The roller that carries a van's sliding door turns on this part, which stands out level from a 4 mm upright steel plate. The plate has an 8 mm hole, countersunk at 90° to 10 mm on the roller's side. Its back is the inside of a U, 13 mm between the legs with 3.2 mm fold radii, and a moving arm passes 4 mm behind it. At one end of its swing the arm slants until it stops on the plate's edge, and is then only 1.9 mm behind the plate at 5 mm to the side of the hole's axis. The roller's ball bearing is 8 × 22 × 7 mm with an 11 mm inner ring, its middle 14 mm from the plate's front; an ISO 7089 M5 washer retains it. The rail pushes up on the roller with 300 N, at times 450 N. Salt water reaches everything, and 50,000 are wanted a year.

With the arm passing 4 mm behind the plate, a nut won't fit. The axle seats on a 10 to 8 mm cone in the countersink, and its end behind the plate is hollow, 4 mm inside, so a straight punch can flare it through the U's mouth. The flared head is 1.5 mm high and spreads against the folds. At the end of the arm's swing it clears the arm by only 0.5 mm, so it must be no higher.

Bending is worst just inside the plate, on the solid 8 mm section: 300 × 15 / 50 = 90 MPa, and 135 MPa at 450 N. Cold-headed C10C carries that and is soft enough to rivet.

The body is 10 mm across and 10.5 mm long, a shoulder that touches the inner ring and stays clear of the seals. The bearing seat is ground to 7.975 mm before plating. It is 6.8 mm long, 0.2 mm less than the ring, so the washer clamps the ring and not the step. A 5.3 mm end passes through the washer and is riveted over it to an 8 mm head.

CAD program (FreeCAD, mm):

```python
"""Load axle, drawn upright: z = 0 is the plate's front, +z points to the roller and x runs from leg to leg of the U."""

import FreeCAD as App
import Part
from FreeCAD import Vector

PLATE_T, FOLD_R = 4, 3.2
GAP = 13  # between the legs of the U
WEB_IN = 17
WEB_OUT = WEB_IN + PLATE_T
TAB_W = 22.5
MARK_D, MARK_R, MARK_DEPTH = 2.2, 0.8, 0.15  # the ring that the riveting tool leaves
BEARING_BORE = 8
BEARING_W = 7
WHEEL_AT = 35  # the bearing's middle, from the axis on which the arm swings, as is WEB_IN
AXLE_D = 10  # the least shoulder for the bearing
AXLE_TENON, AXLE_HOLLOW = 8, 4
SEAT_D, SEAT_L = BEARING_BORE - 0.025, BEARING_W - 0.2  # 8 g6 once plated; short, so that the washer clamps the ring
WASHER_BORE = 5.3
WASHER_T = 1
WEB_RIVET, WASHER_RIVET = (10.5, 1.5), (8, 1.2)
AXLE_L = WHEEL_AT - BEARING_W / 2 - WEB_OUT


def rivet_head(diameter, height):
    """The flat head that orbital riveting spreads on a plane."""
    head = Part.makeCylinder(diameter / 2, height)
    rim = [e for e in head.Edges if e.BoundBox.ZMin > height / 2]
    return head.makeFillet(height / 2, rim)


end = AXLE_L + BEARING_W + WASHER_T

# the hollow end, flared between the folds of the U
inside_u = Part.makeBox(GAP, TAB_W, WEB_IN, Vector(-GAP / 2, -TAB_W / 2, -WEB_OUT))
folds = [
    e
    for e in inside_u.Edges
    if e.BoundBox.YLength > TAB_W / 2 and e.BoundBox.ZMin > -WEB_OUT / 2
]
inside_u = inside_u.makeFillet(FOLD_R, folds)
flare = (
    rivet_head(*WEB_RIVET)
    .rotated(Vector(0, 0, 0), Vector(1, 0, 0), 180)
    .translated(Vector(0, 0, -PLATE_T))
    .common(inside_u)
)
hollow = Part.makeCylinder(AXLE_HOLLOW / 2, WEB_IN, Vector(0, 0, -WEB_OUT))

# body, bearing seat and the end that is riveted on the washer
profile = [
    (0, -PLATE_T - WEB_RIVET[1]),
    (AXLE_TENON / 2, -PLATE_T - WEB_RIVET[1]),
    (AXLE_TENON / 2, -(AXLE_D - AXLE_TENON) / 2),
    (AXLE_D / 2, 0),
    (AXLE_D / 2, AXLE_L),
    (SEAT_D / 2, AXLE_L),
    (SEAT_D / 2, AXLE_L + SEAT_L),
    (WASHER_BORE / 2, AXLE_L + SEAT_L),
    (WASHER_BORE / 2, end),
    (0, end),
]
outline = Part.makePolygon([Vector(x, 0, z) for x, z in profile + profile[:1]])
body = Part.Face(outline).revolve(Vector(0, 0, 0), Vector(0, 0, 1), 360)
mark = Part.makeTorus(
    MARK_D / 2,
    MARK_R,
    Vector(0, 0, end + WASHER_RIVET[1] + MARK_R - MARK_DEPTH),
)
washer_head = rivet_head(*WASHER_RIVET).translated(Vector(0, 0, end)).cut(mark)

result = body.fuse(flare).cut(hollow).fuse(washer_head).removeSplitter()
Part.show(result)
```
